- A hinged cover over the keypad and key of a robotic mower.
- Datum: hinge axis at the cover's front; x across, y rearward, z up, in mm.
- Hinge: two 3 mm pins, fixed in console lugs whose inner faces stand at x ±20.3. The pins reach in to x ±14.5.
- Console top: flat, at z −5. The cover rests on it.
- Under the cover: keys up to z −3.5, and a loose key 15 across at y 76, seated 5 deep and up to z 10, which the shut cover must keep in place.
- A stop button starts at y 219. Its two arms, at x ±33 to ±37, run forward under the cover to y 139 and must move freely. The console's lugs for their pins stand just outside them at y 161, out to x ±41.3 and up to z 7.
- Catch: a magnet, 10 × 3, flush in the console at y 183.
- Opens 155° by hand, until it lies on the hood.
- Sun, rain, branches.
- 5,000 a year.

Branches strike the cover and a hand swings it, so I choose PC for its toughness, in a UV-stabilised grade, as sun makes plain PC brittle. I mould it with a 2.5 mm wall, which thickens to about 3.4 mm at the foot of the sides.

It runs from y 9 to 216, and widens from 70 to about 104 mm. Its roof climbs from 5 to 21 mm above the hinge axis, which clears the loose key by about 3 mm: too little for that to leave its seat. The sides lean inward, so they leave the mould freely. Both ends are open, and the stop button's arms pass through the rear one.

At the front, two 8 mm knuckles end at x ±20, 0.3 mm from the lugs. Their 3.2 mm bores turn on the pins, and webs carry them into the roof.

A boss at y 183 holds a second magnet, 0.6 mm above the console's. The pair keeps the cover shut, and as they don't touch, the cover's edge rests on the console.

CAD program (FreeCAD, mm):

```python
"""Console cover, drawn from the mower's origin: the hinge axis, the brief's datum, lies at y = -223, z = 301."""

import math
import FreeCAD as App
import Part
from FreeCAD import Vector

DRAFT = 1  # degrees on bosses, ribs and collars
MAGNET_H = 3
MAGNET_SEAT = 10.15
CONSOLE_TOP = 296
COVER_ROWS = [(-214, 35, 306), (-190, 45, 311), (-150, 50, 316), (-100, 52, 320), (-55, 52, 322), (-7, 51, 322)]  # y, half width, top
LID_HINGE = (-223, 301)
KNUCKLE_X = 20
KNUCKLE_D = 8
CATCH_Y = -40
PIN_D = 3


def lean(height, degrees=DRAFT):
    return abs(height) * math.tan(math.radians(degrees))


def oblong(x0, x1, y0, y1):
    return [(x0, y0), (x1, y0), (x1, y1), (x0, y1)]


def outline(corners, grow=0.0, z=0.0):
    """A closed wire through corners (x, y, radius), moved outward by grow."""
    spots = [Vector(c[0], c[1], z) for c in corners]
    hand = math.copysign(1, sum(a.cross(b).z for a, b in zip(spots, spots[1:] + spots[:1])))
    runs = []
    for k, corner in enumerate(spots):
        before = (corner - spots[k - 1]).normalize()
        after = (spots[(k + 1) % len(spots)] - corner).normalize()
        turn = math.atan2(before.cross(after).z, before.dot(after))
        spot = corner + Vector(before.y + after.y, -before.x - after.x, 0) * (hand * grow / (1 + before.dot(after)))
        radius = corners[k][2] if len(corners[k]) > 2 else 0
        if radius:
            radius = max(radius + grow * hand * math.copysign(1, turn), 0.3)
            back = radius * math.tan(abs(turn) / 2)
            middle = spot + (after - before).normalize() * (radius / math.cos(turn / 2) - radius)
            runs.append([spot - before * back, middle, spot + after * back])
        else:
            runs.append([spot])
    edges = []
    for run, following in zip(runs, runs[1:] + runs[:1]):
        if len(run) > 1:
            edges.append(Part.Arc(*run).toShape())
        if (run[-1] - following[0]).Length > 1e-6:
            edges.append(Part.LineSegment(run[-1], following[0]).toShape())
    return Part.Wire(edges)


def drafted(corners, root, tip, grow=0.0, degrees=DRAFT):
    """The outline at height root, narrowing toward height tip."""
    return Part.makeLoft([outline(corners, grow, root), outline(corners, grow - lean(tip - root, degrees), tip)], True, True)


def peg(d, root, tip, x=0.0, y=0.0, degrees=DRAFT):
    """A drafted boss or core pin, d across at its tip."""
    return Part.makeCone(d / 2 + lean(tip - root, degrees), d / 2, abs(tip - root), Vector(x, y, root), Vector(0, 0, tip - root))


def seat(d, mouth, floor, x=0.0, y=0.0):
    """A seat with a lead-in. It is straight where it grips."""
    lead_in = Part.makeCone(d / 2 + 0.4, d / 2, 0.4, Vector(x, y, mouth))
    grip = Part.makeCylinder(d / 2, floor - mouth - 0.4, Vector(x, y, mouth + 0.4))
    return lead_in.fuse(grip)


COVER_FOOT = CONSOLE_TOP
CATCH_Z = COVER_FOOT + 0.6  # the underside of the cover's magnet


def console_cover_body(wall=0.0):
    sections = []
    for y, half, top in COVER_ROWS:
        corners = [(-half, COVER_FOOT - 3), (half, COVER_FOOT - 3), (half - 0.25 * (top - COVER_FOOT), top - 2.4, 6), (0, top + 0.6, 150), (0.25 * (top - COVER_FOOT) - half, top - 2.4, 6)]
        corners[:2] = [(x, z - 2 * wall) for x, z in corners[:2]]
        sections.append(outline(corners, -wall, -y).rotated(Vector(0, 0, 0), Vector(1, 0, 0), 90))
    return Part.makeLoft(sections, True, False, False, 8)


def knuckle():
    y, z = LID_HINGE
    arm = Part.makeBox(2 * KNUCKLE_X, COVER_ROWS[0][0] + 1 - y, 2.1, Vector(-KNUCKLE_X, y, z + 1.8))
    eye = Part.makeCylinder(KNUCKLE_D / 2, 5, Vector(KNUCKLE_X - 5, y, z), Vector(1, 0, 0))
    side = [(y, z - 3.4), (y + 14, z - 3.4), (y + 50, z + 10), (y + 12, z + 3.6), (y, z + 3.6), (y, z - 3.4)]
    web = Part.Face(Part.makePolygon([Vector(0, a, b) for a, b in side])).extrude(Vector(KNUCKLE_X, 0, 0))  # carries the knuckle into the cover
    web = web.common(drafted(oblong(KNUCKLE_X - 4.7, KNUCKLE_X - 0.3, y - 1, y + 51), z + 11, z - 4))
    origin, across = Vector(0, 0, 0), Vector(1, 0, 0)
    return arm.multiFuse([eye, eye.mirror(origin, across), web, web.mirror(origin, across)]).removeSplitter()


def make_console_cover():
    cover = console_cover_body()
    hollow = console_cover_body(2.5).cut(peg(13.6, 330, CATCH_Z, 0, CATCH_Y, 0.6))
    below = Part.makeBox(200, 400, COVER_FOOT - 200, Vector(-100, -300, 200))
    cover = cover.cut([hollow, below])
    magnet = seat(MAGNET_SEAT, CATCH_Z, CATCH_Z + MAGNET_H, 0, CATCH_Y)
    cover = cover.cut(magnet.fuse(peg(8.4, CATCH_Z, COVER_ROWS[-1][2] - 3, 0, CATCH_Y, 0.6)))
    cover = cover.fuse(knuckle()).removeSplitter()
    pin = Part.makeCylinder((PIN_D + 0.2) / 2, 2 * KNUCKLE_X, Vector(-KNUCKLE_X, *LID_HINGE), Vector(1, 0, 0))
    return cover.cut(pin).removeSplitter()


result = make_console_cover()
Part.show(result)
```
